- Closes the front of a wire spool case that rides on a welding robot. It is opened at each change of spool.
- Datum: the case's rim plane, and the spool's axis.
- The case's rim has a 165 mm radius. A wire spout on the side opposite the hinge runs from 105 to 163 mm off the axis, and ends 195 mm below it, measured along the hinge's line (+Y in the program). This part must close both.
- The spool is 300 mm across. With its hub it stands 30 mm out of the rim plane.
- A friction hinge of 2.5 N m turns 183 mm from the axis. On the robot it leans 20° from upright. Its leaf takes two M3 screws, 170 mm from the axis and 100 mm apart.
- The rims must meet without a screw head between them.
- Dust, spatter and knocks. 1,500 a year.

A large, light shell with a spout and a hinge tab comes out of one mould, so it is injection moulded in PP, which takes knocks. The wall is 3 mm throughout, and the sides have 2° of draft.

The shell is 66 mm deep, well clear of the hub, and leaves 12 mm round the spool at its rim. Its half of the spout is 50 mm deep and follows the case's outline.

The flat front would drum and warp. Three shallow ribs, curved into a star, stiffen it, and a bead 1.2 mm thick and 8 mm high stiffens the rim. The bead stops short of the hinge's leaf. The tab's M3 holes are countersunk from the rim plane, so the lid shuts flat.

With about 0.17 m² of wall, the lid weighs 0.46 kg. On a level hinge that would be 0.46 × 9.81 × 0.183 = 0.83 N m. This one leans 20° from upright, which leaves at most 0.83 × sin 20° = 0.28 N m, so the lid stays where it is left.

The part in build123d (millimetres):

```python
"""Spool lid."""

import math
from build123d import *

def ring(circle, count, start=0, at=(0, 0)):
    return fan(circle, [start + 360 * k / count for k in range(count)], at)


def fan(circle, angles, at=(0, 0)):
    return [(at[0] + circle / 2 * math.cos(math.radians(a)), at[1] + circle / 2 * math.sin(math.radians(a))) for a in angles]


def oblong(x0, x1, y0, y1, r):
    return [(x0 + r, y0 + r, r), (x1 - r, y0 + r, r), (x1 - r, y1 - r, r), (x0 + r, y1 - r, r)]


CLEAR = {3: 3.4, 4: 4.5, 5: 5.5, 6: 6.6, 8: 9, 10: 11, 12: 13.5, 16: 18}
CASE_RADIUS = 165
LID_DEPTH = 66
CASE_WALL = 3
HINGE_AT = 183
HINGE_SCREWS = (-50, 50)
AXES = {"X": (Plane.YZ, 1), "Y": (Plane.XZ, -1), "Z": (Plane.XY, 1)}
CUT, CENTRE = Mode.SUBTRACT, ((0, 0),)


def plane(axis, t):
    base, sign = AXES[axis]
    return base.offset(sign * t)


def point(axis, t, at=(0, 0)):
    return plane(axis, t).from_local_coords(Vector(*at))


def outline(circles, grow=0):
    """The face inside a band that runs anticlockwise round the circles."""
    if len(circles) == 1:
        return Face(Wire.make_circle(circles[0][2] + grow, Plane((*circles[0][:2], 0))))
    circles, lines, edges = [(Vector(x, y), r + grow) for x, y, r in circles], [], []
    for (a, ra), (b, rb) in zip(circles, circles[1:] + circles[:1]):
        way, lean = (b - a).normalized(), (ra - rb) / (b - a).length
        normal = way * lean + Vector(way.Y, -way.X) * math.sqrt(1 - lean ** 2)
        lines.append((a + normal * ra, b + normal * rb))
    for (p, q), (r, _) in zip(lines, lines[1:] + lines[:1]):
        edges += [Edge.make_line(p, q), Edge.make_tangent_arc(q, (q - p).normalized(), r)]
    return Face(Wire(edges))


def polygon(points):
    return Face(Wire.make_polygon(points))


def slab(axis, sketch, a, b, taper=0, edge=0):
    """A sketch or outline extruded from a to b, with draft and a rounded far edge."""
    sketch = outline(sketch) if isinstance(sketch, list) else sketch
    way = point(axis, math.copysign(1, b - a))
    face = (plane(axis, a) * sketch).face()
    with BuildPart() as block:
        extrude(face, abs(b - a), dir=way)
        if taper:
            draft(block.faces().sort_by(Axis((0, 0, 0), way))[1:-1], Plane(point(axis, a), z_dir=way), taper)
        if edge:
            fillet(block.faces().sort_by(Axis((0, 0, 0), way))[-1].edges(), edge)
    return block.part


def revolved(axis, profile, at=(0, 0)):
    section = polygon([point(axis, t, (at[0] + d / 2, at[1])) for d, t in profile])
    return Solid.revolve(section, 360, Axis(point(axis, 0, at), point(axis, 1)))


def turned(axis, profile, points=CENTRE, mode=Mode.ADD):
    add([revolved(axis, profile, at) for at in points], mode=mode)


def rod(axis, d, a, b, points=CENTRE, mode=Mode.ADD, taper=0):
    turned(axis, [(0, a), (d, a), (d - 2 * abs(b - a) * math.tan(math.radians(taper)), b), (0, b)], points, mode)


def countersunk(axis, m, a, b, points):
    top = 2.24 * m + 0.2
    turned(axis, [(0, a), (top, a), (CLEAR[m], a + math.copysign((top - CLEAR[m]) / 2, b - a)), (CLEAR[m], b), (0, b)], points, CUT)


SPOUT = (105, 195)


def spool_form(depth, way, wall=0):
    """Half of the case as a solid, with its spout on the side `way` and its hinge tab opposite."""
    near, end = SPOUT
    with BuildPart() as form:
        add(slab("Z", [(0, 0, CASE_RADIUS - wall)], 0, depth - wall, 2, 14 - wall))
        add(slab("Z", outline(oblong(*sorted((way * near, way * (CASE_RADIUS - 2))), 0, end, 12), -wall), 0, 50 - wall, 2, 8 - wall))
        if not wall:
            add(slab("Z", polygon([(-way * x, y) for x, y in ((140, -62), (HINGE_AT - 6, -62), (HINGE_AT - 6, 62), (140, 62))]), 0, CASE_WALL))
    return form.part


def spool_shell(depth, way, *trim):
    with BuildPart() as shell:
        add([spool_form(depth, way), *trim])
        add(spool_form(depth, way, CASE_WALL), mode=CUT)
        countersunk("Z", 3, 0, CASE_WALL, [(-way * (HINGE_AT - 13), y) for y in HINGE_SCREWS])
    return shell.part


LID_RIBS, LID_RIB_CIRCLE, LID_BEAD = ring(400, 3, 30), 336, (1.2, 8)  # three arcs make a star; the bead round the rim is so thick and so high

(near, end), (thick, high) = SPOUT, LID_BEAD
with BuildPart() as star:
    turned("Z", [(LID_RIB_CIRCLE + 2 * side, LID_DEPTH + z) for side, z in ((-2, -1.5), (2, -1.5), (1, 1.5), (-1, 1.5))], LID_RIBS)
    rod("Z", 2 * CASE_RADIUS - 36, LID_DEPTH - 1, LID_DEPTH + 2, mode=Mode.INTERSECT, taper=15)
with BuildPart() as bead:
    rod("Z", 2 * (CASE_RADIUS + thick), 0, high, taper=2)
    add(slab("Z", outline(oblong(near, CASE_RADIUS - 2, 0, end, 12), thick), 0, high, 2))
    add(slab("Z", oblong(-HINGE_AT, -140, -60, 60, 1), 0, high), mode=CUT)  # it stops short of the hinge
    rod("Z", 8, 0, LID_DEPTH - 16, fan(2 * CASE_RADIUS - 4, (-25,)), taper=2)  # a rib across the side

result = spool_shell(LID_DEPTH, 1, star.part, bead.part)
```
